The shaft joins propeller and bell to two ball bearings in a quadcopter motor. All heights are in mm from the motor's foot, z = 0.

- Bearings, 6 bore, 4 wide: z 3 to 7 and 19.5 to 23.5. Inner rings 7.8 outside; outer rings start at 8.2. The rotor must go in and out by hand.
- Below: an M3 screw and washer close on the shaft's end. They squeeze an O-ring of 1 cord to 0.75 against the lower bearing.
- Aluminium bell cap: 6.00 bore, z 26.3 to 30, fixed for good.
- Propeller: sits at z = 30, bore 5.03, hub 8 high, then an M5 nut 6 high.

At full thrust it is pulled up with 45 N at 14,500 rpm. The nut's clamping force must not shift the cap. Propeller strikes are normal. Make 8,000 a year.

The inner rings slide on this shaft, so it needs a hard, accurate surface. I use stainless 420: turned, hardened along the journal, then ground to 5.99 mm. That is a hand fit in the 6 mm bearings.

A 7.8 mm collar between z 23.5 and 26.3 does two jobs. It stands on the upper inner ring as the downward stop, without touching the outer ring, and the propeller nut clamps the cap against it. An undercut below it, 0.8 mm wide, gives the grinding wheel room to run out.

Above the collar a 6.04 mm seat presses into the cap and ends 0.3 mm below its top, so the propeller sits on the cap and not on a step. The 5 mm nose takes propeller and M5 nut, and ends at 46.5 mm.

The lower end stops at z = 2.25, which sets the O-ring to 0.75 mm once the washer is tight. Its M3 thread is 6.5 mm deep; 45 N loads the screw to only about 9 MPa.

The model, in FreeCAD:

```python
"""Motor shaft."""

import math
import FreeCAD as App
import Part
from FreeCAD import Vector

M3 = 3
M5 = 5
M3_TAP_DRILL = 2.5
MOTOR_H = 46.5
STATOR_H = 15
Z_STATOR = 8.5
Z_STATOR_TOP = Z_STATOR + STATOR_H
BEARING_BORE = 6
BEARING_W = 4
JOURNAL_D = BEARING_BORE - 0.01  # a sliding fit: the rotor goes in by hand, and the O-ring can preload the bearings
Z_BEARINGS = (3, Z_STATOR_TOP - BEARING_W)
LEAD_IN = 0.3
PRESS = 0.04
Z_CAP_UNDER = 26.3
Z_SEAT = 30
TIP_CENTRE_D = 1.6  # centre hole in the shaft's tip
COLLAR_D, END_THREAD_L, END_DRILL_L = 7.8, 6.5, 9  # the collar stands on the upper inner ring, and is the rotor's stop downward
UNDERCUT_D, UNDERCUT_W = 5.7, 0.8  # under the collar, for the grinding wheel and the ring's corner
O_RING_FITTED = 0.75
Z_SHAFT, Z_COLLAR = Z_BEARINGS[0] - O_RING_FITTED, Z_BEARINGS[1] + BEARING_W
Z_SHAFT_STEP = Z_SEAT - 0.3


def section(points):
    """The half section (radius, z) of a round piece."""
    corners = [Vector(r, 0, z) for r, z in points]
    return Part.Face(Part.makePolygon(corners + corners[:1]))


journal, seat, nose, centre, c = JOURNAL_D / 2, (BEARING_BORE + PRESS) / 2, M5 / 2, TIP_CENTRE_D / 2, LEAD_IN
point = M3_TAP_DRILL / 2 / math.tan(math.radians(59))
shaft = section([(M3 / 2, Z_SHAFT), (journal - c, Z_SHAFT), (journal, Z_SHAFT + c), (journal, Z_COLLAR - UNDERCUT_W),
                 (UNDERCUT_D / 2, Z_COLLAR - UNDERCUT_W), (UNDERCUT_D / 2, Z_COLLAR), (COLLAR_D / 2, Z_COLLAR),
                 (COLLAR_D / 2, Z_CAP_UNDER), (seat, Z_CAP_UNDER), (seat, Z_SHAFT_STEP - c), (seat - c, Z_SHAFT_STEP), (nose, Z_SHAFT_STEP),
                 (nose, MOTOR_H - 2 * c), (nose - 2 * c, MOTOR_H), (centre, MOTOR_H), (0, MOTOR_H - centre), (0, Z_SHAFT + END_DRILL_L + point),
                 (M3_TAP_DRILL / 2, Z_SHAFT + END_DRILL_L), (M3_TAP_DRILL / 2, Z_SHAFT + END_THREAD_L), (M3 / 2, Z_SHAFT + END_THREAD_L)
                 ]).revolve(Vector(0, 0, 0), Vector(0, 0, 1), 360)

result = shaft
Part.show(result)
```
